Between a servo motor's front bearing and its holding brake, one piece must clamp the bearing's 80 mm outer ring and carry the brake. Take the ring's rear face as zero and measure toward the brake: the shield's floor round the 80 mm bore lies at 1.5 mm, the brake's face at 10 mm. The shield has 5.5 mm holes for screws from outside at 48 mm radius, at 45° and every 90°, and two 4.1 mm holes at 20° and 200° on the same radius. The brake has a 68.9 mm pilot, 3 mm long, and four M5 threads at 48 mm radius, at 0° and every 90°. The space is 118 mm across. It sees 48 N m of brake torque in both directions and 200 N axially, at about 100 °C; 400 are made yearly.

The bearing must be clamped by its ring alone, so a 79.94 mm spigot, 2 mm long, reaches 1.5 mm into the bore and the 8 mm disc behind it stays 0.5 mm off the shield's floor. All the force of the four outside screws, which thread into the disc, then goes to the ring.

With that gap there is no friction face to hold the brake. Two 4 mm dowels pressed into the disc do it: 48 N m / (2 × 48 mm) = 500 N each, about 40 MPa in shear.

The brake's screws enter from the shield's side. Their heads sink into 10 mm counterbores that leave 2.7 mm of steel under them, so nothing touches the shield. The 69 mm bore takes the brake's pilot and clears the bearing's inner parts.

I choose C45 for the threads and dowel seats. It is turned, then drilled on the same centre, and blackened.

The part in build123d (millimetres):

```python
"""Bearing retainer. z = 0 is the brake's face, and z runs toward the bearing, whose ring lies at z = 10; angles run anticlockwise, seen from the bearing."""

from math import cos, radians, sin
from build123d import *

CLEAR = {3: 3.4, 4: 4.5, 5: 5.5, 6: 6.6, 12: 13}
LEAD_IN = 0.5
SLIP = 0.06
HOUSING_X, HOUSING_L = 8, 415
DOWEL_D = 4
FRONT_X = HOUSING_X + HOUSING_L
FRONT_FLOOR = 16.5
FRONT_BEARING_D = 80
FRONT_BEARING_X = 441
SHOULDER_D = 69
RETAINER_D = 112
RETAINER_T = 8
RETAINER_R = 48
RETAINER_GAP, RETAINER_DOWELS = 0.5, (20, 200)  # the screws, at 4 N m, clamp the bearing alone; dowels take the brake's torque
RETAINER_X = FRONT_X + FRONT_FLOOR - RETAINER_GAP - RETAINER_T
RETAINER_L = FRONT_BEARING_X - RETAINER_X
M5_BORE, BRAKE_SCREW_SEAT = 10, 2.7
DIAGONALS, SQUARE = (45, 135, 225, 315), (0, 90, 180, 270)
CUT = Mode.SUBTRACT


def polar(r, angle):
    return r * cos(radians(angle)), r * sin(radians(angle))


def around(r, angles):
    return [polar(r, a) for a in angles]


def chamfered(outline):
    """Corners (diameter, z) of a turned outline; a third number chamfers that corner."""
    corners, points = [Vector(p[0] / 2, p[1]) for p in outline], []
    for i, p in enumerate(outline):
        here, beside = corners[i], (corners[i - 1], corners[(i + 1) % len(outline)])
        points += [here + (other - here).normalized() * p[2] for other in beside] if len(p) > 2 else [here]
    return [(2 * p.X, p.Y) for p in points]


def turned(outline, mode=Mode.ADD):
    with BuildSketch(Plane.XZ) as section:
        with BuildLine():
            Polyline([(d / 2, z) for d, z in chamfered(outline)], close=True)
        make_face()
    revolve(section.sketch, Axis.Z, mode=mode)


def holes(points, d, start, end, plane=Plane.XY, mode=CUT):
    with BuildSketch(plane.offset(start)) as circles:
        with Locations(*points):
            Circle(d / 2)
    extrude(circles.sketch, amount=end - start, mode=mode)


spigot = FRONT_BEARING_D - SLIP
with BuildPart() as retainer:
    turned([(SHOULDER_D, 0, LEAD_IN), (RETAINER_D, 0, LEAD_IN), (RETAINER_D, RETAINER_T, LEAD_IN), (spigot, RETAINER_T),
            (spigot, RETAINER_L, LEAD_IN), (SHOULDER_D, RETAINER_L, LEAD_IN)])
    holes(around(RETAINER_R, DIAGONALS), 5, 0, RETAINER_T)
    holes(around(RETAINER_R, RETAINER_DOWELS), DOWEL_D, 0, RETAINER_T)
    holes(around(RETAINER_R, SQUARE), CLEAR[5], 0, RETAINER_T)
    holes(around(RETAINER_R, SQUARE), M5_BORE, BRAKE_SCREW_SEAT, RETAINER_T)

result = retainer.part
```
